Stairs are a robot's worst enemy. Four small distance sensors watch the floor near its castors, and each needs a holder under the deck; 400 a year.

Datum: the point on the deck's flat underside straight above the sensor's eye.

- The sensor sits 45 mm below the datum and looks outward, 22° from plumb.
- It weighs 15 g and measures 36 × 16 × 14. Its 10 mm snout points at the floor, between two M3 threads 26 apart.
- The deck offers two M4 threads, 24 apart, 58 mm inward of the datum.
- Steel legs stand 90 mm apart, one on either side. Castor nuts lie 69 mm below the deck.
- The beam must strike the floor, 136 mm below the eye, within 5 mm of its place.
- Vibration from rolling over sills; dry air.

A 15 g sensor asks for little strength; what counts is that its aim stays put. One strip of 2 mm aluminium 5052, 40 mm wide, laser-cut and bent twice, holds it and passes between the legs with 25 mm a side.

The flange lies flat on the deck with two 4.5 mm holes. A 68° bend leads down a sloping leg, and a 90° bend back gives the seat its 22° tilt. The second bend is square, so only the first sets an odd angle. Both bends tilt the seat, though. An error of 1° in its tilt moves the spot on the floor by 136 × (tan 23° - tan 22°) = 2.8 mm. If it comes from the first bend, 39 mm inward of the eye and 44 mm above it, the eye swings too and adds (44 + 39 × tan 22°) × tan 1° = 1.0 mm. With 1° in each bend, both the same way, the spot moves 136 × (tan 24° - tan 22°) + 1.0 = 6.6 mm, past the 5 mm allowed. So the drawing must hold the first bend to 1° and the seat to 22° ± 1° from the flange, with the second bend corrected to suit; the spot then stays within 3.8 mm.

The sensor lies on top of the seat and looks through a 12 mm hole, with an M3 clearance hole on each side. The lowest corner is about 54 mm below the deck, well above the castor's nuts.

CAD program (CadQuery, mm):

```python
"""Fin bracket."""

import math
import cadquery as cq

DROP_W = 40
DROP_LEG = 11
DROP_EYE = 12
DROP_SCREWS = [(-13, 0), (13, 0)]
NEAR_BELOW = 45
NEAR_TILT = 22
NEAR_KNEE, NEAR_FLANGE, NEAR_FEET = 20, 68, [(-12, 58), (12, 58)]
THIN = 2
THIN_BEND = 2
CLEAR = {3: 3.4, 4: 4.5, 5: 5.5, 6: 6.6, 8: 9}


def tan(angle):
    return math.tan(math.radians(angle))


NEAR_SEAT = cq.Plane(
    origin=(0, 0, -NEAR_BELOW),
    xDir=(1, 0, 0),
    normal=(0, math.sin(math.radians(NEAR_TILT)), math.cos(math.radians(NEAR_TILT))),
)


def on_seat(y, z):
    """The (Y, Z) place of a point given in the seat's own frame."""
    point = NEAR_SEAT.toWorldCoords((0, y, z))
    return point.y, point.z


knee = on_seat(NEAR_KNEE, -THIN / 2)
shoulder = knee[0] - (knee[1] + THIN / 2) * tan(NEAR_TILT)
mitre = THIN / 2 * tan((90 - NEAR_TILT) / 2)

# sharp corners of the bends, on both sides of the strip
shoulder_outer = (shoulder - mitre, 0)
shoulder_inner = (shoulder + mitre, -THIN)
knee_inner = on_seat(NEAR_KNEE - THIN / 2, 0)
knee_outer = on_seat(NEAR_KNEE + THIN / 2, -THIN)

bracket = (
    cq.Workplane("YZ")
    .polyline([
        (NEAR_FLANGE, 0),
        shoulder_outer,
        knee_inner,
        on_seat(-DROP_LEG, 0),
        on_seat(-DROP_LEG, -THIN),
        knee_outer,
        shoulder_inner,
        (NEAR_FLANGE, -THIN),
    ])
    .close()
    .extrude(DROP_W / 2, both=True)
)

for (y, z), radius in [
    (shoulder_inner, THIN_BEND),
    (shoulder_outer, THIN_BEND + THIN),
    (knee_inner, THIN_BEND),
    (knee_outer, THIN_BEND + THIN),
]:
    bracket = bracket.edges(cq.selectors.NearestToPointSelector((0, y, z))).fillet(radius)

# holes for the deck's screws and for a drop sensor
result = (
    bracket
    .copyWorkplane(cq.Workplane("XY"))
    .pushPoints(NEAR_FEET)
    .hole(CLEAR[4], THIN)
    .copyWorkplane(cq.Workplane(NEAR_SEAT))
    .pushPoints([(0, 0)])
    .hole(DROP_EYE, THIN)
    .copyWorkplane(cq.Workplane(NEAR_SEAT))
    .pushPoints(DROP_SCREWS)
    .hole(CLEAR[3], THIN)
)
```
